40 a year of a small rope anchor for a telescopic fork. It hangs under the 8 mm aluminium web of the top stage and pulls that stage along by a 2 mm wire rope.

Take the underside of the web as zero height. The anchor travels in a groove in the stage below: 8 mm wide, with its floor 8.5 mm under the web. It must never touch the groove. The rope lies along the groove's middle, 4 mm under the web, and ends in an M4 stud with 8 mm of thread.

Two M3 × 12 countersunk screws come down through the web on the groove's centreline, 8 mm apart; the nearer one is 17 mm from the face where the stud enters. The rope pulls with up to 300 N. The air is wet.

The groove leaves a space 8 mm wide and 8.5 mm high. Bar of 7 by 8 mm fits it with 0.5 mm free at each side and below, so nothing has to be milled. The anchor is sawn from it, drilled and tapped in a jig, and zinc plated against the wet.

The M4 hole for the stud enters the end face 4 mm under the web and is 11 mm deep, 3 mm more than the thread needs. It stops 4.5 mm short of the nearer M3 hole. Each M3 screw finds 4 mm of thread.

The rope pulls 4 mm below the web and so tries to tip the block: 300 × 4 = 1.2 N m. The pulled end presses up against the web, and the far screw, 25 mm from it, holds with about 50 N. That is why the screws sit toward the back of the 30 mm length.

The model, in build123d:

```python
"""Top anchor."""

from build123d import *

UP = (0, 0, 1)
DOWN = (0, 0, -1)
LEFT = (-1, 0, 0)
END_L = 8
TOP_ANCHOR = (30, 7, 8)
TOP_ANCHOR_HOLES = (-10, -2)


def block(x0, x1, y0, y1, z0, z1, mode=Mode.ADD):
    with Locations(((x0 + x1) / 2, (y0 + y1) / 2, (z0 + z1) / 2)):
        Box(abs(x1 - x0), abs(y1 - y0), abs(z1 - z0), mode=mode)


def at(x, y, z, way=UP, spin=0):
    """A place whose z points along way; lying down, its y points up."""
    side = (1, 0, 0) if way[2] else Vector(UP).cross(Vector(way))
    return Plane((x, y, z), x_dir=side, z_dir=way).location * Rot(0, 0, spin)


def boss(d, length, *places, mode=Mode.ADD):
    """Round features that run from each place along its z."""
    with Locations(*places):
        Cylinder(d / 2, length, align=(Align.CENTER, Align.CENTER, Align.MIN), mode=mode)


def bore(d, depth, *places):
    boss(d, depth, *places, mode=Mode.SUBTRACT)


length, w, h = TOP_ANCHOR
with BuildPart() as p:
    block(-length / 2, length / 2, -w / 2, w / 2, -h, 0)
    bore(3, h, *[at(u, 0, 0, DOWN) for u in TOP_ANCHOR_HOLES])
    bore(4, END_L + 3, at(length / 2, 0, -h / 2, LEFT))

result = p.part
```
